This is the inside of a plush cat's wagging tail, which children will grab and which gets folded in the parcel. Take the middle of the hip axis as the datum: the tail turns about a line that leans 30 degrees back from vertical, in a 4.6 mm bearing between two shell halves, from 30 to 38 mm along that line. A fork on the left, 18 mm along it, swings 4.5 mm fore and aft; its prongs stand 4.9 mm apart and reach in to 11.4 mm from the middle plane, and they should wag the tail about 20 degrees each way. Past 40 mm the tail bends back to 64 degrees from vertical, leaves the body 5 mm further on through a hem of 7.5 mm radius, runs 18 mm straight and then curls up and forward on a 35 mm radius, with fibre stuffing round it; 100,000 are needed a year.

The core must hold a curl yet survive being pulled straight. Straightening a 4 mm spine from a 35 mm radius strains its surface by 2 / 35, about 6%. TPU recovers from that; a rigid plastic would stay bent or crack. So spine, journal and arm are one TPU moulding.

- **Journal:** 4.4 mm across, between two 8 mm collars that the shells trap as they close. It needs no fastener.
- **Arm:** about 4 mm thick and 14.6 mm long, so it passes the prongs' ends by 3 mm. It has about 0.5 mm of play on each side in the fork.
- **Beads:** twelve, 11 mm across, at 8 mm pitch. They grip the stuffing, while the bare spine between them stays free to bend.
- **Length:** the spine runs 96 mm from the hem, well into the curl, and leaves the tip soft.

The whole curl lies in one plane, so the mould parts there.

The model, in build123d:

```python
"""Tail core. Drawn in the side view, from the middle of the hips' axis: x runs back, y up and z to the left."""

import math
from build123d import *

def sin(degrees):
    return math.sin(math.radians(degrees))


def cos(degrees):
    return math.cos(math.radians(degrees))


def toward(point, length, degrees):
    """The point that lies a length from another, at an angle."""
    return point[0] + length * cos(degrees), point[1] + length * sin(degrees)


PIVOT_Z = 88
HIP = (62, PIVOT_Z)
WAG_TILT = 30  # the tail's axis leans back and points at the hips
TAIL_KNEE = 40  # along that axis to where the tail bends back
TAIL_TILT = 44  # of the hem at the tail's root
TAIL_SAG = 20  # the tail leaves its hem leaning back
TAIL_STALK = 5  # from the bend to the hem
TAIL_ROOT = toward(toward(HIP, TAIL_KNEE, 90 - WAG_TILT), TAIL_STALK, 90 - TAIL_TILT - TAIL_SAG)
TAIL = Pos(TAIL_ROOT[0], 0, TAIL_ROOT[1]) * Rot(0, TAIL_TILT, 0)  # z square to the hem at the tail's root
TAIL_RISE = 18
TAIL_BEND = 35
TAIL_CURL = 150
DRAFT = 0.6
LEAD = 0.3  # chamfers that lead pins and spigots in
TAIL_ARM = (18, 3.8, 14.6)  # place on the tail's axis, thickness, length
TAIL_JOURNAL = (4.4, 29.4, 38.2)  # between its two collars
TAIL_SPINE = 4
TAIL_CORE_END = 96
BEAD = (11, 3.6, 8)  # ribs of the tail core: across, long, pitch


def along_tail(run):
    """The place on the tail's middle line so far from its root: it rises straight, then curls. z runs toward the tip."""
    curl = min(max(run - TAIL_RISE, 0) / TAIL_BEND, math.radians(TAIL_CURL))
    return Rot(0, TAIL_SAG, 0) * Pos(-TAIL_BEND, 0, TAIL_RISE) * Rot(0, -math.degrees(curl), 0) * Pos(TAIL_BEND, 0, run - TAIL_RISE - curl * TAIL_BEND)


def tail_rod(radius, start, end):
    """A round rod along the tail's middle line, from its straight root into the curl."""
    with BuildPart() as rod:
        with BuildSketch(Plane(along_tail(TAIL_RISE) * Rot(0, 0, 90))) as section:
            Circle(radius)
        extrude(section.sketch, amount=start - TAIL_RISE)
        centre = (along_tail(TAIL_RISE) * Pos(-TAIL_BEND, 0, 0)).position
        revolve(section.sketch, Axis(centre, (0, -1, 0)), math.degrees((end - TAIL_RISE) / TAIL_BEND))
    return rod.part


def post(at, d, z0, z1, draft=DRAFT, mode=Mode.ADD, lead=0.0):
    """A round boss or hole, d across at z0, that narrows toward z1. lead: a chamfer at the boss's tip, or at the hole's mouth."""
    height = abs(z1 - z0)
    radius = lambda h: d / 2 - h * math.tan(math.radians(draft))
    flank = [(radius(0), 0), (radius(height), height)]
    if lead and mode == Mode.ADD:
        flank[1:] = [(radius(height - lead), height - lead), (radius(height) - lead, height)]
    elif lead:
        flank[:1] = [(radius(0) + lead, 0), (radius(lead), lead)]
    turned([(0, 0), *flank, (0, height)], Plane((*at, z0), x_dir=(1, 0, 0), z_dir=(0, z0 - z1, 0)), mode)


def turned(profile, plane=Plane.XZ, mode=Mode.ADD):
    """A body of revolution through (radius, height) points, about the plane's y axis."""
    section = Face(Wire.make_polygon([plane.from_local_coords((r, h)) for r, h in profile]))
    revolve(section, Axis(plane.origin, plane.y_dir), mode=mode)


def lying(at, angle):
    """The plane for a body of revolution whose axis lies in the middle plane."""
    return Plane((*at, 0), x_dir=(sin(angle), -cos(angle), 0), z_dir=(0, 0, 1))


def side(at, angle=0, right=False):
    """Places a piece of the side view; turned over, it serves the right side."""
    return Pos(at[0], 0, at[1]) * Rot(90, 0, 0) * Rot(0, 0, angle) * Rot(180 * right, 0, 0)


O = (0, 0)

reach, arm, long = TAIL_ARM
journal, low, high = TAIL_JOURNAL
r = journal / 2
in_tail = side(HIP).inverse() * TAIL
bead = Solid.revolve(Face(Wire.make_polygon([(0, 0, -BEAD[1] / 2), (BEAD[0] / 2, 0, -0.5), (BEAD[0] / 2, 0, 0.5), (0, 0, BEAD[1] / 2)])), 360, Axis.Z)
with BuildPart() as part:
    turned([(0, reach - 3.2), (r, reach - 3), (r, low - 1.6), (4, low - 1.5), (4, low), (r, low + 0.1), (r, high - 0.1), (4, high), (4, high + 1.4), (r, high + 1.5),
            (r, TAIL_KNEE + 1), (0, TAIL_KNEE + 1.2)], lying(O, 90 - WAG_TILT))
    post(toward(O, reach, 90 - WAG_TILT), arm + 0.3, 0, long, lead=2 * LEAD)
    add(tail_rod(TAIL_SPINE / 2, -TAIL_STALK - 0.3, TAIL_CORE_END).moved(in_tail))
    add([bead.moved(in_tail * along_tail(run)) for run in range(BEAD[2], TAIL_CORE_END + 1, BEAD[2])])

result = part.part
```
